The robot's head turns 45 degrees each way on this shaft, and all the head's leads must pass up through it: 4.5, 4, 4 and 3.5 mm, plus two 1.3 mm wires. Heights are from the top of the neck deck. Bearings 25 x 37 x 7 sit from -7 to 0 and from 41 to 48, in a fixed column 46 mm across that ends at 48. A belt pulley, bore 25, is centred at -15 with a set screw at that height; its hub reaches up to the lower bearing. The neck's yoke lands at 58, with a 22 mm locating bore and 3.4 mm holes at (±13, ±9); a sleeve is screwed down beside it at (0, ±19.5). Someone may push the crown with 110 N, 282 mm above the yoke's seat. Forty a year.

The leads decide the shape: the shaft is hollow, with a 17 mm bore rounded off by chamfers at both ends, inside the 25 mm that the bearings allow. That leaves a 4 mm wall. The push on the crown gives 110 x 0.295 = 32 N m at the upper bearing, and the tube's 1,200 mm³ turns that into 27 MPa, so 6061 aluminium is ample and turns quickly.

A 28 mm collar rests on the upper bearing's inner ring only, and lifts the 47 mm flange 4 mm clear of the fixed column. The flange is 6 mm thick with six M3 threads for yoke and sleeve, and a short spigot centres the yoke.

The shaft ends at -21, just below the belt's middle. A small flat, 0.8 mm deep, takes the pulley's set screw, so that it can't slip and any burr stays below the bearing diameter.

CAD program (CadQuery, mm):

```python
"""Pan shaft."""

import cadquery as cq

SLIP = 0.03
PAN_BEARING = (25, 37, 7)
DECK_Z = 1258
BELT_Z = 1243
PAN_HOUSING_H = 48
PAN_BORE = 17
PAN_PILOT = 22
FLAT_W, FLAT_DEPTH = 6, 0.8  # flats for the pulleys' set screws
YOKE_Z = 1316
YOKE_SCREWS, SLEEVE_SCREW_Y = [(x, y) for x in (-13, 13) for y in (-9, 9)], 19.5
PAN_TOP = YOKE_Z - DECK_Z

bore, r, end, pilot = PAN_BORE / 2, (PAN_BEARING[0] - SLIP) / 2, BELT_Z - 6 - DECK_Z, (PAN_PILOT - 0.05) / 2
shaft = (
    cq.Workplane("XZ")
    .polyline([(bore + 1, end), (r - 0.5, end), (r, end + 0.5), (r, PAN_HOUSING_H), (14, PAN_HOUSING_H), (14, PAN_TOP - 6), (23.5, PAN_TOP - 6), (23.5, PAN_TOP),
               (pilot, PAN_TOP), (pilot, PAN_TOP + 2.5), (pilot - 0.5, PAN_TOP + 3), (bore + 1, PAN_TOP + 3), (bore, PAN_TOP + 2), (bore, end + 1)])
    .close()
    .revolve(360, (0, 0), (0, 1))
)

flat_x, flat_z = PAN_BEARING[0] / 2 - FLAT_DEPTH, BELT_Z - DECK_Z
screw_flat = cq.Workplane("XY").box(2, 20, FLAT_W).translate((flat_x + 1, 0, flat_z))

screw_holes = (
    cq.Workplane("XY", origin=(0, 0, PAN_TOP))
    .pushPoints(YOKE_SCREWS + [(0, -SLEEVE_SCREW_Y), (0, SLEEVE_SCREW_Y)])
    .circle(3 / 2)
    .extrude(-6)
)

result = shaft.cut(screw_flat).cut(screw_holes)
```
